- This part carries the adjustable screw that ends the upward travel of a microscope's focus carriage.
- Datum: the arm's front face (x = 0, rearward positive), its centre line (y = 0) and the floor of a step in the arm (z = 0).
- Arm: the step is 17 mm deep, up to the column's face, and 44 mm wide. Its upper edge is at z = 6. The focus guide opens into this floor, because its cutter leaves there.
- Two M3 countersunk screws enter the arm at (3.8, ±17.8).
- Stop screw: M3, upright at (7, 0), locked by an 8 mm round nut at z = 6.
- Load: 220 N upward on the stop screw, from a hard twist of the coarse knob.
- Indoors, wiped with ethanol. 4,000 a year.

The guide has to stay open for its cutter, so a separate plate closes it and holds the stop. Its shape is a plain block, 17 x 44 x 6 mm, that fills the step flush. Flat 6061 bar, 20 x 6 mm, is sawn to length, milled to 17 mm wide, then drilled and tapped; no die is needed.

The full 6 mm is tapped M3, twelve pitches, for the stop screw. At the middle, 220 x 35.6 / 4 = 1,960 N mm bends a section about 14 x 6 mm: 23 MPa.

The stop screw stands behind the two fixing screws, so the plate tries to lift about its front edge. Each screw then takes 220 x 7 / 3.8 / 2 = 203 N, which M3 carries. Countersunk heads leave the top clear for the lock nut.

The part in CadQuery (millimetres):

```python
"""Stop plate, in the microscope's coordinates: the brief's datum is at (64, 0, 139.5)."""

import cadquery as cq

ARM_FEET = [(67.8, -17.8), (67.8, 17.8), (117.5, 0)]
COLUMN_X = (81, 122.5)
BLOCK_X, BLOCK_W, BLOCK_TOP = (64, 117.5), 22, 145.5
STOP_X = 71
STOP_PLATE_X, STOP_PLATE_Z = (BLOCK_X[0], COLUMN_X[0]), (BLOCK_TOP - 6, BLOCK_TOP)

plate = (
    cq.Workplane("XY", origin=(STOP_PLATE_X[0], 0, STOP_PLATE_Z[0]))
    .box(
        STOP_PLATE_X[1] - STOP_PLATE_X[0],
        2 * BLOCK_W,
        STOP_PLATE_Z[1] - STOP_PLATE_Z[0],
        centered=(False, True, False),
    )
)

# Clearance holes for ISO 10642 screws, M3
plate = (
    plate.faces(">Z")
    .workplane(origin=(0, 0, 0))
    .pushPoints(ARM_FEET[:2])
    .cskHole(3.4, 6.72, 90)
)

# M3 thread, right through the plate
plate = (
    plate.faces(">Z")
    .workplane(origin=(0, 0, 0))
    .pushPoints([(STOP_X, 0)])
    .hole(3)
)

result = plate
```
